- Holds the motor of a linear axis on the end of its base, in line with the ball screw.
- Positions from the base's underside and centre line; the screw and motor axis is 50 mm up.
- Base end: 40 wide, 20 high, M4 threads 11 deep at ±10, 10 up, and sliding holes for 3 mm dowels, 6 deep, at ±17, 17 up.
- Motor: NEMA 23, 56.4 mm square, 0.7 kg. Pilot 38.1 × 1.6; four 5 mm holes on a 47.14 square through a 5 mm flange, open from behind.
- Motor face 6 to 10 mm from the base end.
- A 20 mm coupling turns on the motor shaft and ends 7 mm short of the motor face. It takes 0.5 mm of shaft offset.
- Torque 0.9 N m.
- The machine's surface is level with the underside; room 65 wide, 90 high.
- 1,000 a year, indoors.

Loads are small here; position matters. The plate is milled from 6061-T6, 56 × 80 × 8 mm, and black anodised. The pilot seat, motor threads and screw holes are cut in one set-up from the motor's side, the dowel holes with the inner face. Two dowels pressed into the plate set its height on the base, so the shafts meet within the coupling's 0.5 mm.

At 8 mm the plate takes 7 mm of an M4 × 12 motor screw, put in from behind the motor's flange, so no nuts are needed. The coupling comes 1 mm into the plate, hence the 22 mm hole. The pilot seat is 2.2 deep for a 1.6 pilot, so the motor seats on its face.

The plate's own two screws are sunk 4.6 mm on the motor side. Their heads lie below the motor body, which starts 21.8 up, so a key reaches them with the motor on. The lower edge is 0.2 mm clear of the machine.

The part in build123d (millimetres):

```python
"""Motor plate."""

from math import radians, tan
from build123d import *

CLEARANCE = {2: 2.2, 2.5: 2.7, 3: 3.4, 4: 4.5, 5: 5.5}
CBORE_D = {2.5: 4.8, 3: 6, 4: 8}
DRILL_ANGLE = 140
EDGE = 0.3  # broken edges
LEAD_IN = 0.5  # chamfer at a seat's mouth where no other is given
REAM_STOCK, REAM_ROOM = 0.2, 1  # a reamer's pilot hole is so much narrower and deeper
DOWEL_PRESS = 0.02  # the hole that holds a dowel is reamed so much under it
AXIS_H = 50  # screw axis above the underside
BASE_H = 20
SLOT_X = 10
CORE_HOLES = [(x, BASE_H / 2) for x in (-SLOT_X, SLOT_X)]
PLATE_R = 2
PLATE_CBORE = 4.6
PLATE_LIFT = 0.2  # the plates stay clear of the face that the base is bolted to
PLATE_DOWELS = [(x, 17) for x in (-17, 17)]  # in the base's upper corners, they put each plate's bore on the screw's axis
PLATE_DOWEL_D = 3
PLATE_DOWEL_IN = 5
MOTOR_PLATE_W, MOTOR_PLATE_H, MOTOR_PLATE_T = 56, 80, 8
NEMA_SQUARE = 47.14
NEMA_PILOT_D = 38.1
MOTOR_HOLES = [(i * NEMA_SQUARE / 2, k * NEMA_SQUARE / 2) for i in (-1, 1) for k in (-1, 1)]
PILOT_SEAT, COUPLING_WAY_D = 2.2, 22


def turned(points):
    """A solid of revolution about z from (radius, z) corners."""
    with BuildPart() as solid:
        with BuildSketch(Plane.XZ):
            Polygon(*points, align=None)
        revolve(axis=Axis.Z)
    return solid.part


def point(d):
    """Length of a drill's point."""
    return d / 2 / tan(radians(DRILL_ANGLE / 2))


def blind_hole(d, depth, drill_d, drill_depth):
    """A tapped or reamed hole down from z = 0, with its pilot hole and the drill's point."""
    return turned([(0, 0), (d / 2, 0), (d / 2, -depth), (drill_d / 2, -depth), (drill_d / 2, -drill_depth), (0, -drill_depth - point(drill_d))])


def dowel_hole(d, depth, fit=0):
    return blind_hole(d + fit, depth, d - REAM_STOCK, depth + REAM_ROOM) + seat(d + fit, 1, EDGE)


def seat(d, depth, lead_in=LEAD_IN):
    """A flat-bottomed bore down from z = 0 with a chamfered mouth."""
    return turned([(0, 0), (d / 2 + lead_in, 0), (d / 2, -lead_in), (d / 2, -depth), (0, -depth)])


FLIP = Rot(0, 180, 0)


def end_plate(width, height, thickness):
    """A plate on the end of the base, located by two dowels and held by two screws: z = 0 is its inner face."""
    with BuildPart() as plate:
        with BuildSketch() as outline:
            with Locations((0, PLATE_LIFT)):
                Rectangle(width, height - PLATE_LIFT, align=(Align.CENTER, Align.MIN))
            fillet(outline.vertices().group_by(Axis.Y)[-1], PLATE_R)
        extrude(amount=thickness)
        chamfer(plate.edges().filter_by(Plane.XY), EDGE)
        with Locations(*[(x, y, thickness) for x, y in CORE_HOLES]):
            CounterBoreHole(CLEARANCE[4] / 2, CBORE_D[4] / 2, PLATE_CBORE)
        with Locations(*PLATE_DOWELS), Locations(FLIP):
            add(dowel_hole(PLATE_DOWEL_D, PLATE_DOWEL_IN, -DOWEL_PRESS), mode=Mode.SUBTRACT)
    return plate.part


blank = end_plate(MOTOR_PLATE_W, MOTOR_PLATE_H, MOTOR_PLATE_T)
with BuildPart() as plate:
    add(blank)
    with Locations((0, AXIS_H, MOTOR_PLATE_T)):
        Hole(COUPLING_WAY_D / 2)
        add(seat(NEMA_PILOT_D, PILOT_SEAT, EDGE), mode=Mode.SUBTRACT)
        with Locations(*MOTOR_HOLES):
            Hole(4 / 2)

result = plate.part
```
